- Closes the open end of a robot's tubular arm, in plain view.
- The arm's end face is 97 high and 161 wide at top and bottom, bulging to 166 at half height; its hollow is 73 x 150.
- Four M4 threads in that face, 42 above and below the middle and 73 to each side.
- Room: the arm swings about an axis 78 mm inside the end face, and nothing may reach beyond 125 mm from that axis.
- Load: knocks and a leaning hand; no sharp edges, no screw heads standing out.
- White, indoors, 5 to 40 °C.
- Needed: 1,600 a year.

A visible, lightly loaded cover at 1,600 a year pays for a mould. PC-ABS takes knocks and comes out white, so it needs no paint.

The cap repeats the arm's outline at its foot and bows outward, from 7 mm at the sides to 15 mm in the middle. Its farthest corner then swings at about 119 mm, inside the 125 mm allowed. A flat cap 15 mm deep would reach about 125 mm and use up all the room.

The wall is 2.5 mm, with 2° of draft round the rim. Only where the screw recesses run into the rim does it differ: it is down to 1.6 mm above and below the screws, which PC-ABS still fills, and up to 3.4 mm toward the corners. Outer edges are rounded by 1.5 mm for hands, inner corners by 1.25 mm.

Each M4 button head sits in a 9 mm recess whose floor is 2.5 mm above the arm. The cap is about 9 mm deep there, so the heads lie well below the surface. The recess floors have a 0.6 mm radius, outside the heads.

CAD program (build123d, mm):

```python
"""End cap. The arm's end face is at z = 0, with the origin in its middle; z points out of the arm, x up and y across."""

import math
from build123d import *

CLEAR = {3: 3.4, 4: 4.5, 5: 5.5, 6: 6.6, 8: 9, 10: 11}
ARM_H = 97
ARM_SECTION = [(-ARM_H / 2, 80.5, 6), (0, 84.5, 440), (ARM_H / 2, 80.5, 6)]
CAP_SCREWS = [(u, v) for u in (-42, 42) for v in (-73, 73)]
CAP_EDGE, CAP_CROWN, CAP_WALL, CAP_EDGE_R = 7, 15, 2.5, 1.5
RECESS_D, RECESS_FLOOR, RECESS_R = 9, 2.5, 0.6
DRAFT = math.tan(math.radians(1))


def outline(half, inset=0, z=0):
    """The symmetric face through the corners of one half, drawn in by inset, at height z."""
    corners = [*half, *((x, -y, r) for x, y, r in reversed(half) if y)]
    arcs = []
    for k, (x, y, r) in enumerate(corners):
        p = Vector(x, y, z)
        a, b = ((Vector(*corners[i % len(corners)][:2], z) - p).normalized() for i in (k - 1, k + 1))
        middle, half_angle = (a + b).normalized(), math.radians(a.get_angle(b)) / 2
        p += middle * (inset / math.sin(half_angle))
        r = max(r - inset, 0.5) if r else 0
        arcs.append((p + a * (r / math.tan(half_angle)), p + middle * (r / math.sin(half_angle) - r), p + b * (r / math.tan(half_angle)), r))
    edges = []
    for k, (start, middle, end, r) in enumerate(arcs):
        edges.append(Edge.make_line(arcs[k - 1][2], start))
        if r:
            edges.append(Edge.make_three_point_arc(start, middle, end))
    return -Face(Wire(edges))


def tapered(half, *levels):
    """A solid through the outline at each (z, inset)."""
    return Solid.make_loft([outline(half, inset, z).outer_wire() for z, inset in levels], ruled=True)


def polygon(points, plane=Plane.XY):
    return plane * Face(Wire.make_polygon(points))


def turned(profile, mode=Mode.ADD, at=(0, 0)):
    """Revolves a profile of (radius, z) about the upright through at."""
    revolve(polygon(profile, Plane.XZ.shift_origin((0, 0, 0))).moved(Pos(*at)), Axis((*at, 0), (0, 0, 1)), mode=mode)


def discs(points, d, z0, z1, mode=Mode.ADD, plane=Plane.XY):
    with Locations(*(plane.location * Pos(x, y, (z0 + z1) / 2) for x, y in points)):
        Cylinder(d / 2, abs(z1 - z0), mode=mode)


def holes(points, d, z0, z1, plane=Plane.XY):
    discs(points, d, z0, z1, Mode.SUBTRACT, plane)


def cones(points, d, z0, z1, draft=1.5, mode=Mode.ADD):
    """Drafted bosses or pins, d across at z1 and wider toward z0."""
    for at in points:
        turned([(0, z0), (d / 2 + abs(z1 - z0) * math.tan(math.radians(draft)), z0), (d / 2, z1), (0, z1)], mode, at)


def corners(room, above):
    """The edges of a moulding's room that reach above that height and in which its faces meet at an angle: the moulding's inside corners."""
    faces = {}
    for face in room.faces():
        for edge in face.edges():
            faces.setdefault(edge, []).append(face)
    angle = lambda edge: faces[edge][0].normal_at(edge @ 0.5).get_angle(faces[edge][-1].normal_at(edge @ 0.5))
    return [edge for edge in faces if (edge @ 0.5).Z > above + 0.1 and angle(edge) > 10]


def cap_body(wall=0):
    """The end cap's outside, or with a wall the room in it, whose corners are rounded with half the wall."""
    half = ARM_SECTION[1][1]
    with BuildPart() as part:
        with BuildSketch(Plane.YZ):
            with BuildLine():
                ThreePointArc((-half, CAP_EDGE - wall), (0, CAP_CROWN - wall), (half, CAP_EDGE - wall))
                Polyline((half, CAP_EDGE - wall), (half, 0), (-half, 0), (-half, CAP_EDGE - wall))
            make_face()
        extrude(amount=ARM_H, both=True)
        add(tapered(ARM_SECTION, (0, wall), (2 * CAP_CROWN, wall + 4 * CAP_CROWN * DRAFT)), mode=Mode.INTERSECT)
        if wall:
            cones(CAP_SCREWS, RECESS_D + 2 * wall, CAP_CROWN, 0, mode=Mode.SUBTRACT)
            fillet(corners(part.part, 0), wall / 2)
        else:
            fillet([e for e in part.edges() if e.bounding_box().min.Z > 1], CAP_EDGE_R)
    return part.part


def screw_recesses(points, top):
    """Holes for M4 button heads, each in a recess whose floor is rounded outside the head."""
    with BuildPart() as recesses:
        cones(points, RECESS_D, top, RECESS_FLOOR, 1)
        fillet(recesses.edges().group_by(Axis.Z)[0], RECESS_R)
    add(recesses.part, mode=Mode.SUBTRACT)
    holes(points, CLEAR[4], 0, RECESS_FLOOR)


with BuildPart() as part:
    add(cap_body())
    add(cap_body(CAP_WALL), mode=Mode.SUBTRACT)
    screw_recesses(CAP_SCREWS, CAP_CROWN)

result = part.part
```
